Bare optical fibre runs out behind a moving drone and may be dragged off to any side. This part guides it at the pod's outlet. Datum: the flat nose of the pod's tail, on its axis, z outward.

- Nose: 34 mm across, with a bore of 24.2 mm, 6 mm deep and open to the hollow tail behind.
- The fibre may leave at any angle up to square to the axis. It must never bend tighter than 7.5 mm radius or rub on an edge.
- It arrives from inside at a slant, as it unwinds from the inside of a coil and leaves the spool's case through an opening 84 mm across, on the axis and 61 mm before the nose.
- At each spool change, a plug 10 mm across must pass through.
- Pull: under 5 N.
- On landing, the ground lies 62 mm below the axis at the nose and rises 15 degrees aft.
- 3,000 a year, used in dust and sun.

Everything follows from the inner curve. I give it 15 mm radius, twice the fibre's limit, and a 14 mm throat, which leaves the plug 2 mm all round. From the throat the curve turns a full 90 degrees out to the lip, so fibre that leaves square to the axis still lies on it. Inward the same arc opens to 20 mm at the entry, for fibre that arrives at a slant. The arc leans 37 degrees to the axis there, and taut fibre from the rim of the spool's opening 31 at most, so it meets the arc and not the entry's edge.

The outside only has to hold this shape. A 24 mm stem, 7 mm long, is glued in the bore. A 30 mm neck seats on the nose and widens to a 47 mm mouth, 17 mm out, well clear of the ground.

A moulded part would have a parting line or gate mark that could score the fibre. So the eyelet is turned from 6061-T6 bar, and the trumpet is polished. Stem and entry are cut on the bar, the mouth in soft jaws.

The model, in CadQuery:

```python
"""Eyelet. Polished trumpet: the ground end's plug passes its throat, and the fibre may leave square to the pod. z = 0 is the tail's nose."""

import math
import cadquery as cq

PLUG_WAY = 14
EYELET_D, EYELET_NECK_D, EYELET_MOUTH_D, EYELET_STEM, EYELET_NECK, EYELET_RIM, EYELET_L = 24, 30, 47, 7, 8, 13, 17
EYELET_THROAT, EYELET_R, EYELET_EDGE = PLUG_WAY, 15, 0.5  # twice the 7.5 mm radius that G.657.A2 fibre needs
EYELET_WAIST = EYELET_L - EYELET_R
EYELET_ENTRY = EYELET_THROAT / 2 + EYELET_R - math.sqrt(EYELET_R ** 2 - (EYELET_STEM + EYELET_WAIST) ** 2)

stem, neck, mouth, edge = EYELET_D / 2, EYELET_NECK_D / 2, EYELET_MOUTH_D / 2, EYELET_EDGE
entry, lip = (EYELET_ENTRY, -EYELET_STEM), (EYELET_THROAT / 2 + EYELET_R, EYELET_L)
eyelet = (
    cq.Workplane("XZ")
    .polyline([entry, (stem - edge, -EYELET_STEM), (stem, edge - EYELET_STEM), (stem, 0), (neck, 0), (neck, EYELET_NECK), (mouth, EYELET_RIM),
               (mouth, EYELET_L - edge), (mouth - edge, EYELET_L), lip])
    .threePointArc((EYELET_THROAT / 2, EYELET_WAIST), entry)
    .close()
    .revolve(360, (0, 0), (0, 1))
)

result = eyelet
```
